A small motor spins a vacuum pump's levitated rotor, which carries a two-pole magnet. Its stator core is given, and the winding is to be designed. Heights are from the core's middle.

- Output: 22 W at 48,000 rpm against gas friction, so 0.0044 N·m. The three-phase supply gives up to 1.5 A.
- Core: 12 mm high, with twelve 4 mm teeth at 30° steps from 15°. The slots run from 13.7 to 21 mm off the axis and are coated 0.15 mm thick.
- A speed sensor at 45° and a thermistor at 135° lie on the core's upper face under the end turns. Each is 3 mm wide and 1.5 mm high, from 13 to 25 mm off the axis.
- Other coils begin at a height of 14.6 mm, above and below.
- Around the end turns is a ring of 54 mm bore; the leads go out through a notch in it at 315°.
- Everything is buried in epoxy with a 25 mm bore, in which the rotor turns.
- Vacuum; the copper may reach 75 °C.
- Yearly need: 600.

A two-pole magnet at 48,000 rpm needs 800 Hz, so the winding has two poles and three phases, joined in star. It is wound into the slots from two parallel strands of 0.56 mm copper wire. At 1.5 A they carry 1.5 / (2 × 0.246) = 3 A/mm².

In the slots the copper fills the space from 14 to 20.8 mm off the axis and stays 0.2 mm off the teeth, which leaves room for the 0.15 mm coating.

The end turns arch 1.5 mm above the core's faces. Speed sensor and thermistor slip into that space from outside, each on its tooth. Both ends have the same shape.

The end turns reach a height of 13 mm, which keeps them 1.6 mm from the neighbouring coils. Their inside is 28 mm across, so 1.5 mm of epoxy separates them from the bore where the rotor spins. Their outside is 50 mm, and the 2 mm left to the ring is for the leads. The inner and outer edges of both end faces are rounded to 1.5 mm.

The part in CadQuery (millimetres):

```python
"""Motor winding. Three phases in star, two poles; the end turns arch over the teeth. The slots are lined by the core's epoxy coat."""

import cadquery as cq

LINER = 0.2
MOTOR_H = 12
TEETH = 12
TOOTH_W = 4
TOOTH_ROOT_D = 42
WINDING_BORE = 28
WINDING_D = 50
WINDING_END = 7
PROBE = (12, 3, 1.5)

reach = MOTOR_H / 2 + WINDING_END
tooth_top = MOTOR_H / 2 + PROBE[2]

end_turns = (
    cq.Workplane("XY", origin=(0, 0, tooth_top))
    .circle(WINDING_D / 2)
    .circle(WINDING_BORE / 2)
    .extrude(reach - tooth_top)
)

teeth = (
    cq.Workplane("XY")
    .polarArray((WINDING_BORE + TOOTH_ROOT_D) / 4, 180 / TEETH, 360, TEETH)
    .rect(PROBE[0], TOOTH_W + 2 * LINER)
    .extrude(tooth_top, both=True)
)

result = (
    cq.Workplane("XY", origin=(0, 0, -reach))
    .circle(TOOTH_ROOT_D / 2 - LINER)
    .circle(WINDING_BORE / 2)
    .extrude(2 * reach)
    .union(end_turns)
    .union(end_turns.mirror("XY"))
    .faces("<Z or >Z")
    .edges()
    .fillet(1.5)
    .cut(teeth)
)
```
